- Two of these form the long middle of a toy lance, one on each side, 11.2 mm apart. They join a rear bar to a tip bar. 80,000 a year.
- Both bars hold by pegs: 4.6 mm across, 4.76 over two ribs, 3.25 mm long. Along the lance, from the rearmost peg that holds a strip:
  - one strip: 0, 16, 32 and 120, 136, 152 mm;
  - the other: 8, 24, 40 and 128, 144, 160 mm.
- One more such peg stands free just beyond an end of each strip, which must clear it: at 168 mm on the first side, at -8 mm on the other.
- Between the bars about 69 mm is unsupported.
- The lance is level. The weight ahead of the rear bar bends it by 0.01 N·m; a child pushing on the tip adds far more.
- Pushed on by hand. One shape for both sides.

The pegs that hold the two strips fall on one 8 mm grid, from 0 to 160 mm. A strip with 21 holes at that pitch therefore fits left and right, and the spare holes take other blocks.

It is 171 mm long, 14 mm high and 4 mm thick. Its ends stop 5.5 mm past the outer holes and are notched in the middle, which leaves 0.5 mm to the free pegs. The 3.25 mm pegs end below its outer face. The strips stand upright, so the weight bends them over their 14 mm height, where the two rims work as flanges. With the rear bar held in the hand, a push of 5 N on the tip, 160 mm ahead of it, puts 0.4 N·m on each strip, or 400 / 52 = 8 MPa with only the rims counted, which is little for ABS.

ABS gives the holes the spring that the pegs' ribs need. A 1.1 mm rim and web, with a ring round each hole, keep the long moulding light and evenly thick. It is gated at one end.

The part in CadQuery (millimetres):

```python
"""Strip 21. The origin is its middle, and x runs along it: the brief's 0 mm is the hole at x = -80."""

import math
import cadquery as cq

P = 8  # hole pitch
RIM = 1.1
WEB = 1.1
DRAFT = 1
HOLE_D, RING_D = 4.7, 7
LEAD_IN = 0.2
LEAD_IN_DEPTH = 0.4
NOTCH_W, NOTCH_DEPTH = 2.6, 0.45  # in both ends of the strip
STRIP_T, STRIP_W, STRIP_END, STRIP_CORNER = 4, 14, 5.5, 0.8


def row(count):
    return [(k - (count - 1) / 2) * P for k in range(count)]


def boss(d, height):
    """A round boss from z = 0 to z = height, where it is d across."""
    return cq.Solid.makeCone(d / 2 + height * math.tan(math.radians(DRAFT)), d / 2, height)


def end_notches(length, thick):
    """A shallow V in the middle of both ends of a strip."""
    x = length / 2
    return (
        cq.Workplane("XY", origin=(0, 0, -thick / 2))
        .polyline([(x - NOTCH_DEPTH, 0), (x + NOTCH_DEPTH, -NOTCH_W), (x + NOTCH_DEPTH, NOTCH_W)])
        .close()
        .extrude(thick)
        .mirror("YZ", union=True)
    )


def bore(length, d=HOLE_D, lead=LEAD_IN):
    """A peg hole about z = 0: from each mouth a lead-in and a straight seat. In this 4 mm strip the two seats meet."""
    r, top = d / 2, length / 2
    return (
        cq.Workplane("XZ")
        .polyline([
            (0, -top),
            (r + lead, -top),
            (r, LEAD_IN_DEPTH - top),
            (r, top - LEAD_IN_DEPTH),
            (r + lead, top),
            (0, top),
        ])
        .close()
        .revolve(360, (0, 0, 0), (0, 1, 0))
        .val()
    )


def perforate(length, width, corner, holes, thick):
    """The body of a block about z = 0: a rim round a middle web, and a ring round each hole."""
    outline = cq.Sketch().rect(length, width).vertices().fillet(corner).reset()
    recess = (
        cq.Sketch()
        .rect(length - 2 * RIM, width - 2 * RIM)
        .vertices()
        .fillet(corner - RIM)
        .reset()
    )
    ring = boss(RING_D, thick / 2)
    hole = bore(thick)
    places = cq.Workplane("XY").pushPoints(holes)
    pocket = (
        cq.Workplane("XY", origin=(0, 0, thick / 2))
        .placeSketch(recess)
        .extrude((WEB - thick) / 2, taper=DRAFT)
    )
    return (
        cq.Workplane("XY")
        .placeSketch(outline)
        .extrude(thick / 2, taper=DRAFT)
        .cut(pocket)
        .union(places.eachpoint(lambda loc: ring.moved(loc)))
        .mirror("XY", union=True)
        .cut(places.eachpoint(lambda loc: hole.moved(loc)))
    )


def strip(count):
    length = (count - 1) * P + 2 * STRIP_END
    holes = [(x, 0) for x in row(count)]
    body = perforate(length, STRIP_W, STRIP_CORNER + RIM / 2, holes, STRIP_T)
    return body.cut(end_notches(length, STRIP_T))


result = strip(21)
```
